A robot's torso is a box with two side plates. Design the shelf that ties them together and carries the electronics; 30 a year.

Origin in the waist joint, x backward, z up. The box is open from x = -53 to 239 and y = -195 to 195. The shelf's top is at z = 215. The side plates bring M3 screws at z = 212, at x = 5, 60, 148 and 188.

On top stand a 700 g computer, M4 at x = 60, y = ±61; a converter, M4 at x = 190, y = -147 and -73; and a board, M3 at x = 163 and 217, y = -10 and 90. Two air scoops need M3 at x = 25 and 95, y = ±189. A hood covers all this; its front wall, at x = -39 to -37, and its rear wall, at x = 233 to 235, need metal under them. Below, a cable clamp needs M3 at x = 135, y = 0.

Air must rise through it between x = 4 and 116, out to y = ±180, and cables must pass at the rear. Each loaded arm pulls or pushes it with about 0.2 kN.

The forces are small, so the deck can be mostly holes, as long as metal remains under each screw. I mill it from 6 mm 6061 plate. Six millimetres is what the M3 threads in its edges need; a thinner sheet would want brackets.

I lay ribs along the screw rows and cut out the rest. A cross rib 10 mm wide at x = 55 to 65 carries the computer, and an 8 mm rib in the middle takes the cable clamp. A 14 mm rib bears the converter. The side rails are 12 to 14 mm wide, enough for the edge screws and the scoops.

Seven windows remain. They let the air up and the cables through, and bring the deck down to about 0.5 kg from the full plate's 1.85. All their corners have a 9 mm radius, so one stout cutter does them all.

The part in build123d (millimetres):

```python
"""Torso deck."""

import math
from typing import NamedTuple
from build123d import *

ADD = Mode.ADD
CUT = Mode.SUBTRACT
X, Y, Z = Vector(1, 0, 0), Vector(0, 1, 0), Vector(0, 0, 1)
WAYS = {"x": X, "y": Y, "z": Z}
VIEWS = {"x": Plane.YZ, "y": Plane.XZ, "z": Plane.XY}  # sketches across x are (y, z), across y (x, z), across z (x, y)
CAP = "ISO4762"
BUTTON = "ISO7380"
TAPPING = "TAPPING"
PITCH = {2.5: 0.45, 3: 0.5, 4: 0.7, 5: 0.8, 6: 1, 8: 1.25, 10: 1.5}


class Bolts(NamedTuple):
    """Screws of one size: what they pass through is `grip` thick, and their heads look toward `out`."""
    kind: str
    m: float
    length: float
    grip: float
    out: Vector
    seats: list


def bolts(kind, m, length, grip, way, level, spots):
    axis = way[1]
    seats = [VIEWS[axis].from_local_coords(spot) + WAYS[axis] * level for spot in spots]
    return Bolts(kind, m, length, grip, WAYS[axis] * (1 if way[0] == "+" else -1), seats)


def both_sides(kind, m, length, grip, level, spots):
    return [bolts(kind, m, length, grip, "-y", -level, spots), bolts(kind, m, length, grip, "+y", level, spots)]


def corners(u, v, centre=(0, 0)):
    return [(centre[0] + a * u, centre[1] + b * v) for a, b in ((1, 1), (-1, 1), (-1, -1), (1, -1))]


def facing(origin, z_dir, x_dir):
    return Plane(origin, x_dir=x_dir, z_dir=z_dir)


BOARD_THICK = 1.6
CLAMP_BOLTS = bolts(BUTTON, 3, 6, 2, "+z", 2, [(0, -10)])
BOX_X = (-53, 239)
BOX_HALF = 198
BOX_Z = (43, 215)
PLATE = 6
SIDE_PLATE = 3
INNER_HALF, FLOOR_TOP, DECK_FOOT = BOX_HALF - SIDE_PLATE, BOX_Z[0] + PLATE, BOX_Z[1] - PLATE
BEAM_Z = (342, 342 + PLATE)
HOOD_X = (-39, 235)
FRAME_SPOTS = [(x, z + PLATE / 2) for z, row in ((BOX_Z[0], (-30, 5, 148, 188)), (DECK_FOOT, (5, 60, 148, 188)), (BEAM_Z[0], (54, 156))) for x in row]
FRAME_BOLTS = both_sides(BUTTON, 3, 10, SIDE_PLATE, BOX_HALF, FRAME_SPOTS)
BATTERY, BATTERY_AT = (132, 320, 104), (BOX_X[0] + 66.2, 0, FLOOR_TOP)
UNITS = {"Computer": ((110, 110, 62), (60, 0, BOX_Z[1])), "Converter": ((58, 62, 16), (190, -110, BOX_Z[1])),
         "Contactor": ((40, 44, 50), (205, 135, FLOOR_TOP)), "Main fuse": ((22, 44, 24), (127, -135, FLOOR_TOP)),
         "Stop receiver": ((46, 60, 18), (172, 0, BEAM_Z[1])), "Battery socket": ((16, 52, 30), (BATTERY_AT[0] + BATTERY[0] / 2 + 8.2, 0, FLOOR_TOP)),
         "Brake resistor": ((46, 88, 24), (0, 0, 0))}
TRUNK_CLAMP = facing((135, -10, DECK_FOOT), -Z, X)
DUCT_X = (4, 116)
SCOOP_BOLTS = bolts(BUTTON, 3, 6, 2, "+z", BOX_Z[1] + 2, [(sum(DUCT_X) / 2 + u, s * 189) for s in (-1, 1) for u in (-35, 35)])
POWER_BOARD = (64, 170)
CONTROL_BOARD, CONTROL_BOARD_AT = (64, 110), (190, 40, BOX_Z[1])
BOARD_INSET, BOARD_SPACER = 5, 6


def chain(arcs):
    """A face bounded by (start, middle, end) arcs or single points, joined by straight lines."""
    edges = []
    for this, after in zip(arcs, arcs[1:] + arcs[:1]):
        if len(this) == 3:
            edges.append(Edge.make_three_point_arc(*this))
        if (after[0] - this[-1]).length > 1e-6:
            edges.append(Edge.make_line(this[-1], after[0]))
    face = Face(Wire(edges))
    return face if face.normal_at().Z > 0 else -face


def outline(points):
    """A polygon through (u, v), or (u, v, r) where the corner is rounded."""
    arcs = []
    for before, point, after in zip(points[-1:] + points[:-1], points, points[1:] + points[:1]):
        p = Vector(point[:2])
        if len(point) == 2:
            arcs.append([p])
            continue
        a, b, r = (Vector(before[:2]) - p).normalized(), (Vector(after[:2]) - p).normalized(), point[2]
        half = math.acos(a.dot(b)) / 2
        arcs.append([p + a * r / math.tan(half), p + (a + b).normalized() * (r / math.sin(half) - r), p + b * r / math.tan(half)])
    return chain(arcs)


def window(u0, u1, v0, v1, r=None):
    return outline([(u, v, r) if r else (u, v) for u, v in ((u0, v0), (u1, v0), (u1, v1), (u0, v1))])


def laid(axis, face, level):
    return Pos(WAYS[axis] * level) * (VIEWS[axis] * face)


def slab(axis, sketch, start, end, mode=ADD):
    """Extrudes a sketch, or several, along an axis."""
    faces = [face for item in (sketch if isinstance(sketch, list) else [sketch]) for face in item.faces()]
    extrude([laid(axis, face, min(start, end)) for face in faces], abs(end - start), dir=WAYS[axis], mode=mode)


def pegs(seats, out, d, start, end, mode=CUT):
    """Round holes or bosses at the seats, from start to end along out."""
    add([Solid.make_cylinder(d / 2, end - start, Plane(seat + out * start, z_dir=out)) for seat in seats], mode=mode)


def moved(screws, plane):
    out = plane.from_local_coords(screws.out) - plane.origin
    return screws._replace(out=out, seats=[plane.from_local_coords(seat) for seat in screws.seats])


def tapped(screws, through=0):
    """Threads for the screws: blind, or through a wall that thick."""
    if screws.kind == TAPPING:
        pegs(screws.seats, screws.out, 2.3, -screws.length - 2, -screws.grip)
    elif through:
        pegs(screws.seats, screws.out, screws.m, -screws.grip - through, -screws.grip)
    else:
        pitch = PITCH[screws.m]
        pegs(screws.seats, screws.out, screws.m, -screws.length - 2 * pitch, -screws.grip)
        pegs(screws.seats, screws.out, screws.m - pitch, -screws.length - 4 * pitch, -screws.grip)


def unit_bolts(name, length=8):
    """The two screws through the feet of a bought electric unit."""
    (_, width, _), (x, y, z) = UNITS[name]
    return bolts(CAP, 4, length, 3, "+z", z + 3, [(x, y + s * (width / 2 + 6)) for s in (-1, 1)])


def board_spots(size):
    u, v = size[0] / 2 - BOARD_INSET, size[1] / 2 - BOARD_INSET
    return corners(u, v) + ([(-u, -8), (u, -8)] if size == POWER_BOARD else [])  # the power board, which is not on this deck, has two more


def board_bolts(size, at):
    grip = BOARD_SPACER + BOARD_THICK
    return bolts(CAP, 3, 12, grip, "+z", at[2] + grip, [(at[0] + u, at[1] + v) for u, v in board_spots(size)])


windows = [(-43, 55, -183, 183), (65, 157, -183, -4), (65, 157, 4, 183), (164, 231, 98, 181), (170, 210, -62, 88), (197, 231, -181, -70), (163, 183, -181, -70)]
with BuildPart() as part:
    slab("z", window(*BOX_X, -INNER_HALF, INNER_HALF), DECK_FOOT, BOX_Z[1])
    slab("z", [window(max(x0, HOOD_X[0] + 3), x1, y0, y1, 9) for x0, x1, y0, y1 in windows], DECK_FOOT, BOX_Z[1], CUT)
    for screws in FRAME_BOLTS:
        tapped(screws)
    for screws in (unit_bolts("Computer"), unit_bolts("Converter"), board_bolts(CONTROL_BOARD, CONTROL_BOARD_AT), SCOOP_BOLTS, moved(CLAMP_BOLTS, TRUNK_CLAMP)):
        tapped(screws, through=PLATE)

result = part.part
```
